Three windings in star drive a 24 V wheel motor that should reach 480 rpm unloaded and lose as little heat as possible; one turn round all six teeth of a phase induces 0.0115 V s/rad at its peak. The teeth stand at 0, 20, 40, 180, 200 and 220°, and the middle one of each three has the opposite polarity. Each is 5 mm wide with 0.25 mm paper on its sides, has insulated end faces at ±13.2 mm from the core's middle, and leaves room for wire between radii 22.5 and 36.5 mm and out to ±15.4, and at the plus end also inside 21.6, reached at 50 and 170°. The two ends rise to a board whose top is at +16.6, through holes at x 23.9, y -3.2 and x -17.5, y -19.9 mm. The copper may reach 130 °C, and 60,000 phases are needed a year.

Speed sets the turns. 480 rpm is 50 rad/s, so 24 V between lines asks for 24 / (50 x 1.73 x 0.0115) = 24 turns a tooth.

Heat sets the wire. Enamelled copper of 0.85 mm goes on in two layers, 14 turns outward and 10 back, with the second layer in the grooves of the first. A mean turn is about 67 mm, so 144 turns are 9.7 m and 0.30 ohm cold.

One unbroken wire goes round all six teeth, so only its two ends need soldering. The middle coil of each group runs backward for its polarity. A crossover inside the coils, at a radius of about 21 mm, joins the two groups. The wire is bent round the teeth in place, with a 1.3 mm radius in the first layer, by a needle winder at this volume. Both ends finish 0.6 mm above the board for soldering.

The part in build123d (millimetres):

```python
"""Phase winding."""

import math
from build123d import *

SHEETS, SHEET_T = 48, 0.5
STACK_Z = SHEETS * SHEET_T / 2
TEETH, TOOTH_W = 18, 5
TOOTH_PITCH = 360 / TEETH
LINER_T = 0.25
LINER_PLAY = 0.03
FRAME_T = 1.2
FRAME_Z = STACK_Z + FRAME_T
CHEEK_Z = FRAME_Z + 2.2
WIRE_D, WIRE_PITCH = 0.85, 0.91  # bare and over the enamel; copper fills 37 % of a slot
NEST = WIRE_PITCH * math.cos(math.radians(30))  # the second layer lies in the grooves of the first
LAYER_TURNS, FIRST_TURN_R = (14, 10), 23.9
TURN_Y, TURN_Z, TURN_BEND_R = TOOTH_W / 2 + LINER_PLAY + LINER_T + WIRE_D / 2, FRAME_Z + WIRE_D / 2, 1.3  # middle of the wire in the first layer
LAST_TURN_R = FIRST_TURN_R + (LAYER_TURNS[0] - LAYER_TURNS[1] - 1.5) * WIRE_PITCH
COIL_START, COIL_FINISH = (FIRST_TURN_R, -TURN_Y), (LAST_TURN_R, TURN_Y + NEST)
LINK_R, CROSSOVER_R = 23.2, 21.1  # where the wire runs on to the next tooth, and to the opposite group
BOARD_T = 1.2
LEAD_END_Z = CHEEK_Z + BOARD_T + 0.6


def tan(degrees):
    return math.tan(math.radians(degrees))


def polar(radius, degrees):
    return radius * math.cos(math.radians(degrees)), radius * math.sin(math.radians(degrees))


def turned(point, degrees):
    """A point of the xy plane, turned about the origin."""
    return tuple(Vector(*point).rotate(Axis.Z, degrees))[:2]


def coil_corners(angle, hand, start_z, finish_z):
    """The wire's way round the tooth at that angle, as (corner, bend radius): one layer outward, and part of one back. A hand of -1 winds it backward."""
    turns = [(FIRST_TURN_R + k * WIRE_PITCH, 0) for k in range(LAYER_TURNS[0])] + [(LAST_TURN_R + k * WIRE_PITCH, 1) for k in reversed(range(LAYER_TURNS[1]))]
    turns = [(x, TURN_Y + layer * NEST, TURN_Z + layer * WIRE_PITCH, TURN_BEND_R + layer * NEST) for x, layer in turns]
    way = [(*COIL_START, start_z, TURN_BEND_R)]
    for (x, y, z, r), after in zip(turns, turns[1:] + [None]):
        way += [(x, -y, -z, r), (x, y, -z, r)]
        if after:
            way += [(x, y, after[2], r), (after[0], -after[1], after[2], after[3])]
    way.append((*COIL_FINISH, finish_z, TURN_BEND_R))
    return [(Vector(*turned((x, hand * y), angle), z), r) for x, y, z, r in way]


def phase_corners():
    """One wire round all six teeth of a phase, the first on +x: the middle coil of each group runs backward, and a crossover inside the frame joins the groups."""
    low, high = TURN_Z, TURN_Z + WIRE_PITCH

    def group(angle, start_z, finish_z):
        link = (Vector(*polar(LINK_R, angle + TOOTH_PITCH / 2), low), TURN_BEND_R)
        return [*coil_corners(angle, 1, start_z, low), link, *coil_corners(angle + TOOTH_PITCH, -1, low, high), *coil_corners(angle + 2 * TOOTH_PITCH, 1, high, finish_z)]

    first, second = group(0, LEAD_END_Z, high), group(180, low, LEAD_END_Z)
    leave, arrive = (math.degrees(math.atan2(p.Y, p.X)) for p in (first[-1][0], second[0][0]))
    straight, middle = 6, (leave + arrive) / 2
    ends, apex = (CROSSOVER_R / math.cos(math.radians(a)) for a in (straight, middle - leave - straight))
    crossover = [(Vector(*polar(ends, leave), high), TURN_BEND_R), (Vector(*polar(apex, middle), (low + high) / 2), CROSSOVER_R), (Vector(*polar(ends, arrive), low), TURN_BEND_R)]
    return first + crossover + second


way = phase_corners()
runs, here = [], way[0][0]
for (before, _), (corner, radius), (after, _) in zip(way, way[1:], way[2:]):
    into, out = (corner - before).normalized(), (after - corner).normalized()
    back = radius * tan(into.get_angle(out) / 2)
    runs += [Edge.make_line(here, corner - into * back), Edge.make_tangent_arc(corner - into * back, into, corner + out * back)]
    here = corner + out * back
with BuildPart() as winding:
    with BuildSketch(Plane(way[0][0], z_dir=(0, 0, -1))):
        Circle(WIRE_D / 2)
    sweep(path=Wire([*runs, Edge.make_line(here, way[-1][0])]), clean=False)

result = winding.part
```
